Tall doors close the ends of a heated printer. Each is a cut-out frame of 3 mm aluminium with this clear pane behind it and stiffening bars behind that. Positions are across from the hinge pin, and up or down from mid-height.
- Frame: from 3 to 581 across, 1524 high. The pane may not show past its edges.
- Fasteners that pass through frame and pane: M5 at 15 across, at 0 ± 15 and ±617 ± 15. M4 at 564, ±700. M6 at 564, ±230. 4 mm rivets at 290.5, at 0 and ±744.
- People watch the print through it, and it must not shatter if something hits it.
- Door and pane warm up by about 15 K in use.
- One person hangs the door, so keep it light.
- 160 a year.

Polycarbonate, 3 mm thick, stays clear and doesn't shatter, and the pane weighs 3.2 kg (576 x 1522 x 3 mm at 1.2 g/cm³). Glass of the same thickness would weigh twice that. It is drilled and routed from sheet on the long mill, and stays 1 mm inside the frame's edges.

The plastic grows about three times as much as the aluminium it is fixed to. From the middle rivet to the end ones, 744 mm x 47 x 10⁻⁶ x 15 K makes 0.5 mm of difference. The rivets' holes are 5.2 mm, which leaves 0.6 mm on each side. The screws' holes are 2 mm wider than normal clearance: 7.5 mm for M5, 6.5 for M4 and 8.6 for M6. With tight holes the pane would bow or crack at its fasteners.

The model, in OpenSCAD:

```openscad
// End door pane.

$fn = 96;

CLEAR = [[4, 4.5], [5, 5.5], [6, 6.6]];
RIVET_HOLE = 4.2;

GRID = 30;
PANE = 3;
PANE_PLAY = 2;
DOOR_HIGH = 1524;
DOOR_GAP = 3;
END_DOOR = 581;
LOCK_STILE = 17;
HINGE_LEVELS = [-617, 0, 617];
HANDLE_HOLES = [-230, 230];
STILE_SCREWS = [-700, 700];
MAGNET_V = 744;

CORNER = 2;
eps = 0.01;

module bores(d, z0, z1, points) {
    for (p = points)
        translate([p[0], p[1], z0 - eps])
            cylinder(d = d, h = z1 - z0 + 2 * eps);
}

// A rectangle with rounded corners, from us[0] to us[1] and vs[0] to vs[1].
module oblong(us, vs, radius) {
    offset(r = radius)
        offset(delta = -radius)
            translate([us[0], vs[0]])
                square([us[1] - us[0], vs[1] - vs[0]]);
}

function hinge_holes(u, levels) =
    [for (level = levels, v = [-GRID / 2, GRID / 2]) [u, level + v]];

function door_rivets(wide) = [for (v = [-MAGNET_V, 0, MAGNET_V]) [wide / 2, v]];

module door_holes(wide, t, play = 0) {
    lock = wide - LOCK_STILE;
    bores(lookup(5, CLEAR) + play, 0, t, hinge_holes(GRID / 2, HINGE_LEVELS));
    bores(lookup(4, CLEAR) + play, 0, t, [for (v = STILE_SCREWS) [lock, v]]);
    bores(lookup(6, CLEAR) + play, 0, t, [for (v = HANDLE_HOLES) [lock, v]]);
    bores(RIVET_HOLE + play / 2, 0, t, door_rivets(wide));
}

wide = END_DOOR;
high = DOOR_HIGH - 2;

difference() {
    linear_extrude(PANE)
        oblong([DOOR_GAP + 1, wide - 1], [-high / 2, high / 2], CORNER);
    door_holes(wide, PANE, PANE_PLAY);
}
```
